A robot's upper body stands on this turning plate, which also closes the gear room. Heights are from the gearbox's case face, positions from its axis, x forward.

- Gearbox: spigot Ø182 × 8; M8 threads on Ø202 every 30° from x.
- Gear bearing Ø72 × 9, from 35, with 1 mm axial float.
- Fixed Ø45 tube; seal 45×58×7.
- Motor face at 55, centre (66, 0): pilot Ø70, four M6 on Ø90; pinion seal 36×52×7.
- Base: a Ø220 lip seal runs on this part from 25 to 40. To set the axis to zero, a 6 mm gauge pin goes through this part into the base at (−157, −55).
- Upper body: foot at 52, bore Ø276; M8 at (±23, ±161) and at radius 148.5, ±120° and ±134°; 8 mm pin at −160°.
- Stop: Ø22 spigot at (153, 0), M8 at (164, ±23), 27 kN sideways.
- Sensor dogs: M8 at radius 166.5, ±118.5° and ±135.5°.
- Cable clip on top: M4 screw at (−84, 22).

Loads: 600 N·m overturning, 844 N·m torque. Provide grease filling.

Gearbox, gear bearing and motor all locate on this one piece, so the gear centres depend mainly on its machining. The upper body can then sit on a spigot with 0.3 mm of play, clocked by the pin.

Cast iron, sand-cast and then turned on both sides, gives a stiff plate and a good track for the seal. The hub is 220 mm outside and 182 mm inside; its 19 mm wall holds the M8 screws. There are eleven, not twelve, because the one on x would break into the motor's pilot.

The middle is 20 mm thick, enough for blind M6 threads 14 mm deep. The rim is 352 mm across and 10 mm thick. At peak torque its eight body screws share 844 / 0.15 = 5.6 kN, 0.7 kN each, which friction carries. The stop's spigot presses on the rim with about 27,000 / (22 × 9) = 136 MPa.

Two M8 threads serve for grease and for letting out air.

The part in FreeCAD (millimetres):

```python
"""Turntable. z is measured from the robot's floor; the gearbox's case face lies at z = 130."""

import math
import FreeCAD as App
import Part
from FreeCAD import Vector

LEAD_IN = 0.5
WIDE_FIT = 0.3
SLIP = 0.02
THREAD = {3: (0.5, 2.5, 3.4, 5.5, 2.5), 4: (0.7, 3.3, 4.5, 7, 3), 5: (0.8, 4.2, 5.5, 8.5, 4), 6: (1, 5, 6.6, 10, 5),
          8: (1.25, 6.8, 9, 13, 6), 10: (1.5, 8.5, 11, 16, 8), 12: (1, 11, 12.5, 18, 10)}
SEAT_D = {4: 8, 5: 9.5, 6: 11, 8: 15, 10: 18, 16: 32}  # counterbores and spot faces
ZERO_PIN_D = 6
WASHER_T = 1.6
J1_SEAL, SEAL_LEAD = (220, 260, 15), 1.5  # between the drum and the turntable's hub
NECK_TOP = 145
DECK_SEAT = 64
TABLE_R, TABLE_UNDER, TABLE_RIM, TABLE_TOP, TABLE_SPIGOT_R = 176, 172, 182, 185, 138
GEAR_ROOM_TOP = 165
MODULE = 1.5
GEAR_TEETH = 68
PINION_TEETH = 20
J1_OFFSET = MODULE * (GEAR_TEETH + PINION_TEETH) / 2
GEAR_BEARING = (55, 72, 9)
GEAR_FLOAT = 1  # over that bearing's outer ring, so that the reducer alone places the centre gear
TUBE_SEAL, PINION_SEAL = (45, 58, 7), (36, 52, 7)  # the pinion's teeth pass through its seal
J1_RECESS = 3  # for the motor's pilot, over the pinion's seal
DOG_ANGLE = 127
DOG_BAR = 10
STOP_FRONT_HEIGHT = 17
STOP_SPIGOT_AT = (153, 0)
STOP_SPIGOT_D = 22

J1_MOTOR = {"pilot": 70, "pcd": 90, "bolt": 6, "flange": 8}
J1_REDUCER = {"flange": (222, 66), "spigot": (182, 74)}


def ring(pcd, count, start=0.0):
    return [polar(pcd / 2, start + 360 * k / count) for k in range(count)]


def polar(radius, angle):
    return (radius * math.cos(math.radians(angle)), radius * math.sin(math.radians(angle)))


def corners(width, height):
    return [(i * width / 2, k * height / 2) for i, k in ((1, 1), (-1, 1), (-1, -1), (1, -1))]


def above(z, at=(0, 0)):
    return App.Placement(Vector(at[0], at[1], z), App.Rotation())


def below(z, at=(0, 0)):
    return App.Placement(Vector(at[0], at[1], z), App.Rotation(Vector(1, 0, 0), 180))


def flipped(spots):
    return [(u, -v) for u, v in spots]


class Bolts:
    """A pattern of screws. face is the tapped face, looking toward the heads; grip is what lies under a head;
    wall is the thickness that is tapped right through, or 0 for blind holes."""

    def __init__(self, face, spots, size, length, grip, wall=0):
        self.face = face
        self.spots = spots
        self.size = size
        self.length = length
        self.grip = grip
        self.wall = wall

    @property
    def thread_depth(self):
        return self.wall or math.ceil(self.length - self.grip + 1.5 * THREAD[self.size][0])

    @property
    def drill_depth(self):
        return self.wall or self.thread_depth + math.ceil(2 * THREAD[self.size][0])

    def places(self):
        return [self.face * above(0, spot) for spot in self.spots]


J1_SEAT = DECK_SEAT + J1_REDUCER["flange"][1]
J1_CASE_BOLTS = Bolts(above(J1_SEAT), ring(202, 12)[1:], 8, 60, TABLE_TOP - 9 - J1_SEAT)
J1_MOTOR_BOLTS = Bolts(above(TABLE_TOP, (J1_OFFSET, 0)), ring(J1_MOTOR["pcd"], 4, 45), J1_MOTOR["bolt"], 20, J1_MOTOR["flange"])
J1_PLUGS = Bolts(above(TABLE_TOP), [(-40, 66)], 8, 10, 0, TABLE_TOP - GEAR_ROOM_TOP)  # lets the air out at the first filling
J1_NIPPLE = Bolts(J1_PLUGS.face, flipped(J1_PLUGS.spots), 8, 5.5, 0, J1_PLUGS.wall)
TURRET_BOLTS = Bolts(below(TABLE_RIM), corners(46, 322) + [polar(148.5, s * (DOG_ANGLE + a)) for s in (1, -1) for a in (-7, 7)],
                     8, 25, TABLE_RIM - TABLE_UNDER)
DOG_BOLTS = Bolts(above(TABLE_UNDER), [polar(166.5, s * DOG_ANGLE + a) for s in (1, -1) for a in (-8.5, 8.5)],
                  8, 20, TABLE_RIM - TABLE_UNDER + WASHER_T, DOG_BAR)
STOP_BOLTS = Bolts(TURRET_BOLTS.face, [(164, 23), (164, -23)], 8, 35, TURRET_BOLTS.grip + STOP_FRONT_HEIGHT - 8.5)
CLIP_T = 1.5
TABLE_CLIP_AT = (-106, 22)
TABLE_CLIP = (15, 18, 22)
TABLE_CLIP_BOLT = Bolts(above(TABLE_TOP, TABLE_CLIP_AT), [(TABLE_CLIP[2], 0)], 4, 8, CLIP_T)
TURRET_DOWEL = Bolts(TURRET_BOLTS.face, [polar(148.5, 160)], 8, 20, 9)
J1_ZERO = Bolts(above(NECK_TOP), [(-157, -55)], ZERO_PIN_D, 9, 0)


def turned(profile):
    """A solid about z from (radius, z) corners."""
    points = [Vector(r, 0, z) for r, z in profile]
    face = Part.Face(Part.makePolygon(points + points[:1]))
    return Part.makeSolid(face.revolve(Vector(0, 0, 0), Vector(0, 0, 1), 360))


def placed(shape, places):
    return [shape.transformed(place.toMatrix()) for place in places]


def bore(plane, diameter, depth, lead=LEAD_IN):
    """A seat that goes in from plane, with a lead-in chamfer."""
    r = diameter / 2
    mouth = [(r, -lead), (r + lead, 0)] if lead else [(r, 0)]
    return placed(turned([(0, -depth), (r, -depth), *mouth, (0, 0)]), [plane])


def tap(*patterns):
    """Tapped holes; blind ones end in the drill's point."""
    holes = []
    for bolts in patterns:
        r, core = bolts.size / 2, THREAD[bolts.size][1] / 2
        end = [(0, -bolts.wall - 1), (r, -bolts.wall - 1)] if bolts.wall else [
            (0, -bolts.drill_depth - 0.6 * core), (core, -bolts.drill_depth), (core, -bolts.thread_depth), (r, -bolts.thread_depth)]
        holes += placed(turned([*end, (r, 0), (0, 0)]), bolts.places())
    return holes


def drill(bolts, counterbore=0.0, clear=0.0):
    """Clearance holes through the grip, with a counterbore that reaches clear above the seat of the head."""
    r = THREAD[bolts.size][2] / 2
    head = [(counterbore / 2, bolts.grip), (counterbore / 2, bolts.grip + clear), (0, bolts.grip + clear)] if counterbore else [(0, bolts.grip)]
    return placed(turned([(0, -0.5), (r, -0.5), (r, bolts.grip), *head]), bolts.places())


def ream(dowel, through):
    """A dowel's hole, right through what lies above its face."""
    return placed(Part.makeCylinder(dowel.size / 2, through + 0.5, Vector(0, 0, -0.5)), dowel.places())


def table_profile():
    hub, room, spigot = J1_SEAL[0] / 2, J1_REDUCER["spigot"][0] / 2, TABLE_SPIGOT_R - WIDE_FIT / 2
    seat, seal, shoulder = (GEAR_BEARING[1] + SLIP) / 2, TUBE_SEAL[1] / 2, GEAR_ROOM_TOP + GEAR_BEARING[2] + GEAR_FLOAT
    return [(seat, GEAR_ROOM_TOP + LEAD_IN), (seat + LEAD_IN, GEAR_ROOM_TOP), (room, GEAR_ROOM_TOP), (room, J1_SEAT + 1), (room + 1, J1_SEAT),
            (hub - SEAL_LEAD, J1_SEAT), (hub, J1_SEAT + SEAL_LEAD), (hub, TABLE_UNDER), (TABLE_R - LEAD_IN, TABLE_UNDER),
            (TABLE_R, TABLE_UNDER + LEAD_IN), (TABLE_R, TABLE_RIM - LEAD_IN), (TABLE_R - LEAD_IN, TABLE_RIM),
            (spigot, TABLE_RIM), (spigot, TABLE_TOP - LEAD_IN), (spigot - LEAD_IN, TABLE_TOP), (24, TABLE_TOP), (24, TABLE_TOP - 2), (seal, TABLE_TOP - 2),
            (seal, shoulder + 1), (seat - 2.5, shoulder + 1), (seat - 2.5, shoulder), (seat, shoulder)]


def motor_seat(face, motor, seal, wall, recess=4):
    """Pilot of a motor, and the seat of the lip seal that keeps the grease from it."""
    return (bore(face, motor["pilot"], recess)
            + bore(face * above(-recess), seal[1], seal[2])
            + bore(face, seal[1] - 6, wall + 3, 0))


table = turned(table_profile())
tools = motor_seat(J1_MOTOR_BOLTS.face, J1_MOTOR, PINION_SEAL, TABLE_TOP - GEAR_ROOM_TOP, J1_RECESS)
tools += drill(J1_CASE_BOLTS, SEAT_D[8], 10)
tools += drill(TURRET_BOLTS)
tools += drill(DOG_BOLTS)
tools += drill(STOP_BOLTS)
tools += bore(above(TABLE_RIM, STOP_SPIGOT_AT), STOP_SPIGOT_D, TABLE_RIM - TABLE_UNDER + 1, 0)
tools += tap(J1_MOTOR_BOLTS, J1_PLUGS, J1_NIPPLE, TABLE_CLIP_BOLT)
tools += ream(TURRET_DOWEL, 11)
tools += ream(J1_ZERO, TABLE_TOP - NECK_TOP)
for tool in tools:
    table = table.cut(tool)

result = table.removeSplitter()
Part.show(result)
```
